A kicking solenoid with a 25 mm steel plunger needs an outer shell that carries the magnetic flux between its two steel end plates and holds them 88 mm apart. The coil former inside is 50.9 mm in diameter. Four M4 tie bolts run outside, on a 64 mm circle. Two coil leads in a guide 9.7 mm wide leave sideways within the last 8 mm at the rear, and they are already attached when the coil slides in from that end. Stop blows at the end of each stroke compress the shell with about 6 kN. Dry indoor use, 50 a year.

The flux that fills the plunger has to return through this wall. The plunger's section is π/4 × 25² = 491 mm². A tube 57.15 mm outside with a 3 mm wall has π × 54.15 × 3 = 510 mm², so the shell doesn't choke the magnet.

That tube can be bought as drawn mild steel, which leaves little work: face it to 88 mm, mill one slot, tumble and zinc plate. The bore of 51.15 mm gives the former 0.25 mm of play. The outside clears the tie bolts by about 1.4 mm.

The slot is 10 mm wide and 8.1 mm long, and it is open at the rear end. A closed window would not let the coil in with its leads attached. It costs 30 mm² of section over that short length. Even there, 6 kN gives only about 12 MPa.

The model, in build123d:

```python
"""Solenoid shell."""

from build123d import *

Z = Vector(0, 0, 1)
CUT = Mode.SUBTRACT
COIL_L = 88
SHELL_D = 57.15
SHELL_WALL = 3
BOBBIN_L = COIL_L - 0.1
BOBBIN_CHEEKS = (3, 8)
WINDING_END = BOBBIN_L - BOBBIN_CHEEKS[1]
LEAD_SLOT = 10


def block(x0, x1, y0, y1, z0, z1, mode=Mode.ADD):
    with Locations(((x0 + x1) / 2, (y0 + y1) / 2, (z0 + z1) / 2)):
        Box(abs(x1 - x0), abs(y1 - y0), abs(z1 - z0), mode=mode)


def boss(start, along, d, length, mode=Mode.ADD):
    with Locations(Plane(start, z_dir=along)):
        Cylinder(d / 2, length, align=(Align.CENTER, Align.CENTER, Align.MIN), mode=mode)


def hole(start, along, d, depth):
    boss(start, along, d, depth, CUT)


def make_ring(outer, bore, length):
    with BuildPart() as ring:
        boss((0, 0, 0), Z, outer, length)
        hole((0, 0, 0), Z, bore, length)
    return ring.part


with BuildPart() as shell:
    add(make_ring(SHELL_D, SHELL_D - 2 * SHELL_WALL, COIL_L))
    block(0, SHELL_D, -LEAD_SLOT / 2, LEAD_SLOT / 2, WINDING_END, COIL_L, CUT)  # open to the end, so that the winding slides in with its leads

result = shell.part
```
